A field rover's battery lies on a flat metal tray and is changed between runs. Two of these parts hold it down.
- Battery: 140 mm long, 250 mm wide, 70 mm high, 3.2 kg. Each part crosses it along the 140 mm.
- A 3 mm rubber pad lies between part and battery, and should be squeezed by 0.5 mm.
- Tray: for each part two M4 threads, 174 mm apart, centred on the battery, flush with the tray's top.
- It goes in and out from above through an opening 192 mm long in that direction.
- Load: if the rover tips over, five times the battery's weight, about 160 N shared by the two.
- Sand and dust, up to 60 °C.
- Two are needed a year.

The part has to bridge the battery, press evenly and come off with two screws. I fold a hat shape from 2 mm 5052 sheet, which takes a 2 mm inside radius and needs no tool of its own. The feet are folded first, then the legs.

Inside it is 141 mm wide, so the battery has 0.5 mm at each end. It is 72.5 mm high: 70 for the battery and 3 for the pad, less the 0.5 mm squeeze. The feet end 94.5 mm from the middle. That leaves 7.5 mm beyond each screw's centre, and the whole part, 189 mm long, still passes the 192 mm opening.

The top is 20 mm wide and bears on two short pads, each centred 15.5 mm from a leg. If the rover tips over, each pad passes on 40 N, so the top sees 40 N × 15.5 mm = 620 Nmm if its ends are taken as free to turn. On a section modulus of 13.3 mm³ that is 47 MPa, well under the sheet's yield of about 190 MPa. The 4.5 mm holes give the M4 screws some play for folding errors.

The part would not squeeze one long pad evenly. With its ends free to turn, the top bows up by 0.5 mm in the middle under only 13 N spread along it, while squeezing a pad of 130 × 20 mm by a sixth takes about 870 N even in soft rubber of 2 MPa. Such a pad is pressed beside the legs and hardly at all between them. So I ask the pad's designer for two pieces of soft sponge rubber for each part instead, 20 × 20 mm and 3 mm thick, glued under the top with their outer ends 65 mm from the middle. At about 0.02 MPa each pushes with 8 N. The top gives by about 0.1 mm there if its ends are free to turn, and by less as the legs hold them, so both pieces are squeezed alike, by 0.4 to 0.5 mm.

CAD program (CadQuery, mm):

```python
"""Battery strap."""

import cadquery as cq

BATTERY_SIZE = (140, 250, 70)
STRAP_W = 20
STRAP_T = 2
STRAP_FOOT = 24
STRAP_SCREW = 87
STRAP_PAD_T = 3  # two short pieces of soft sponge rubber, one near each leg
STRAP_SQUEEZE = 0.5
CLEAR = {3: 3.4, 4: 4.5, 5: 5.5, 6: 6.6}

STRAP_H, STRAP_SPAN = BATTERY_SIZE[2] + STRAP_PAD_T - STRAP_SQUEEZE, BATTERY_SIZE[0] / 2 + 0.5

t, x, h, end = STRAP_T, STRAP_SPAN, STRAP_H, STRAP_SPAN + STRAP_FOOT

strap = (
    cq.Workplane("XZ")
    .moveTo(-end, 0)
    .lineTo(-x - 2 * t, 0)
    .tangentArcPoint((2 * t, 2 * t))
    .lineTo(-x, h - t)
    .tangentArcPoint((t, t))
    .lineTo(x - t, h)
    .tangentArcPoint((t, -t))
    .lineTo(x, 2 * t)
    .tangentArcPoint((2 * t, -2 * t))
    .lineTo(end, 0)
    .lineTo(end, t)
    .lineTo(x + 2 * t, t)
    .tangentArcPoint((-t, t))
    .lineTo(x + t, h - t)
    .tangentArcPoint((-2 * t, 2 * t))
    .lineTo(t - x, h + t)
    .tangentArcPoint((-2 * t, -2 * t))
    .lineTo(-x - t, 2 * t)
    .tangentArcPoint((-t, -t))
    .lineTo(-end, t)
    .close()
    .extrude(STRAP_W / 2, both=True)
)

holes = (
    cq.Workplane("XY")
    .pushPoints([(-STRAP_SCREW, 0), (STRAP_SCREW, 0)])
    .circle(CLEAR[4] / 2)
    .extrude(t)
)

result = strap.cut(holes)
```
